Sixty times a year a robot needs a housing for its 6.7 kg lithium pack, which rides outside on the deck in rain and knocks. The pack is 194.6 mm wide, 72.6 mm high and 312 mm long, with its long edges bevelled by 18 mm. Measured from the centre of the front end, a cap closes each end with M4 screws at ±94 mm across and ±33 mm up. A second 8.6 kg battery can ride on top. It hooks onto M4 studs in the top, ±93 mm across, 110 and 280 mm back. It latches with M3 screws in both sides, 33 mm below centre at 60, 95, 139 and 151 mm and 25 mm below at 60 and 95 mm, and in the top's middle at 194 and 206 mm. There is room for 204 mm of width, and for 41 mm below the centre.

The pack needs one constant section for 312 mm, with threads at the ends, top and sides. Folded sheet would need a seam and welded bosses. An extrusion in 6063-T6 brings the thread material with it and leaves only sawing, drilling and tapping in a jig.

The outside is 202 × 80 mm with 2.5 mm walls, which leaves 1 mm of the room free on each side and below. The hollow is 197 × 75 mm, about 1.2 mm larger than the pack on every side. A gap of 0.2 mm would be too tight for an extrusion: such a width is held only to about 1 mm, so a 195 mm hollow can come out at 194 mm, 0.6 mm too narrow for the pack. Mine still takes the pack when it comes out at 196 mm. Plastic strips, picked to fill the gap in each lot of extrusion, are slid in around the pack, or each knock would throw its 6.7 kg against the walls. I ask the end caps' designer to make them 202 mm wide and 1 mm higher, level with the beads on the top, and the upper battery's designer to let its hooks and latches follow the extra 1 mm on the top and sides. The pack's bevelled edges free the four corners, so I leave these full behind a 15 mm bevel. The end screws then have at least 2 mm of metal around their threads.

The same corners hold the other loaded threads. The top is 12 mm thick at the studs, and the sides are 13 mm thick at the upper battery's latch screws. Only the top latch and two light screws on each side go through thinner wall. These six holes open into the sleeve, so each needs a screw set in sealing thread locker even when no second battery is carried, or rain reaches the pack. The top latch's screws must not reach past the 2.5 mm wall, because the strips and the pack lie right behind it. Two 1 mm beads run along the top, and a shallow groove along each side.

The part in CadQuery (millimetres):

```python
"""Battery sleeve. The origin is the centre of its front end; z runs back and y up."""

import math
import cadquery as cq

PITCH = {2: 0.4, 3: 0.5, 4: 0.7, 5: 0.8, 6: 1, 8: 1.25, 16: 2, 20: 1}  # M20 is the fine thread of a bearing nut


def around(circle, count, start=0, at=(0, 0)):
    """Points evenly spaced on a circle of that diameter."""
    return [polar(circle / 2, start + 360 * k / count, at) for k in range(count)]


def polar(radius, angle, at=(0, 0)):
    return at[0] + radius * math.cos(math.radians(angle)), at[1] + radius * math.sin(math.radians(angle))


def corners(half_x, half_y, at=(0, 0)):
    return [(at[0] + i * half_x, at[1] + j * half_y) for i in (-1, 1) for j in (-1, 1)]


BATTERY_X = (-36, 276)
BATTERY_Y = 101  # leaves 1.2 mm beside the pack, as the extrusion's width is held only to about 1 mm
BATTERY_H = 80
BATTERY_WALL = 2.5
BATTERY_SCREWS = corners(94, 33)
BATTERY_STUDS, BATTERY_SIDE_SCREWS, BATTERY_WALL_SCREWS = corners(93, 85, (0, 195)), [(-33, 60), (-33, 95)], [(-25, 60), (-25, 95)]
SIDE_CATCH_AT = (-33, 145)
TOP_CATCH_AT = (0, 200)
CATCH_PITCH = 12


def drilled(d, points, z0, z1, on="XY"):
    return cq.Workplane(on).workplane(offset=z0).pushPoints(points).circle(d / 2).extrude(z1 - z0)


def sunk(profile, points, z, depth, on):
    """Holes of that (radius, depth) profile, from the face at z toward the sign of depth."""
    tool = (
        cq.Workplane("XZ")
        .polyline([(r, math.copysign(1, depth) * h) for r, h in profile])
        .close()
        .revolve(360, (0, 0, 0), (0, 1, 0))
        .val()
    )
    return (
        cq.Workplane(on)
        .workplane(offset=z)
        .pushPoints(points)
        .eachpoint(lambda spot: tool.moved(spot), useLocalCoordinates=True)
    )


def tapped(m, points, z, depth, on="XY"):
    """Blind threads; the tap drill runs two pitches further."""
    core, thread = (m - PITCH[m]) / 2, abs(depth)
    floor = thread + 2 * PITCH[m]
    return sunk([(0, 0), (m / 2, 0), (m / 2, thread), (core, thread), (core, floor), (0, floor + 0.36 * core)], points, z, depth, on)


def battery_section():
    """The extruded sleeve's outline and its hollow; the corners are left full for the end screws."""
    y, z, wall = BATTERY_Y, BATTERY_H / 2, BATTERY_WALL
    beads = [p for at in (36, -36) for p in ((at + 3, z), (at + 2, z + 1), (at - 2, z + 1), (at - 3, z))]
    seam = [(y, 10 - z), (y - 0.8, 11 - z), (y, 12 - z)]
    outer = [(y - 2, -z), (y, 2 - z), *seam, (y, z - 2), (y - 2, z), *beads, (2 - y, z), (-y, z - 2), *[(-u, v) for u, v in seam[::-1]], (-y, 2 - z), (2 - y, -z)]
    y, z = y - wall, z - wall
    return outer, [(y - 15, -z), (y, 15 - z), (y, z - 15), (y - 15, z), (15 - y, z), (-y, z - 15), (-y, 15 - z), (15 - y, -z)]


def make_battery_sleeve():
    outer, hollow = battery_section()
    length = BATTERY_X[1] - BATTERY_X[0]
    part = (
        cq.Workplane("XY")
        .polyline(outer).close()
        .polyline(hollow).close()
        .extrude(length)
        .cut(tapped(4, BATTERY_SCREWS, 0, 11))
        .cut(tapped(4, BATTERY_SCREWS, length, -11))
        .cut(tapped(4, BATTERY_STUDS, -BATTERY_H / 2, 5.5, "XZ"))
    )
    for side in (-1, 1):
        part = part.cut(
            tapped(3, BATTERY_SIDE_SCREWS + around(CATCH_PITCH, 2, 90, SIDE_CATCH_AT), side * BATTERY_Y, -side * 7, "YZ")
        ).cut(drilled(3, BATTERY_WALL_SCREWS, side * BATTERY_Y, side * (BATTERY_Y - 8), "YZ"))
    return part.cut(drilled(3, around(CATCH_PITCH, 2, 90, TOP_CATCH_AT), -BATTERY_H / 2, BATTERY_WALL - BATTERY_H / 2, "XZ"))


result = make_battery_sleeve()
```
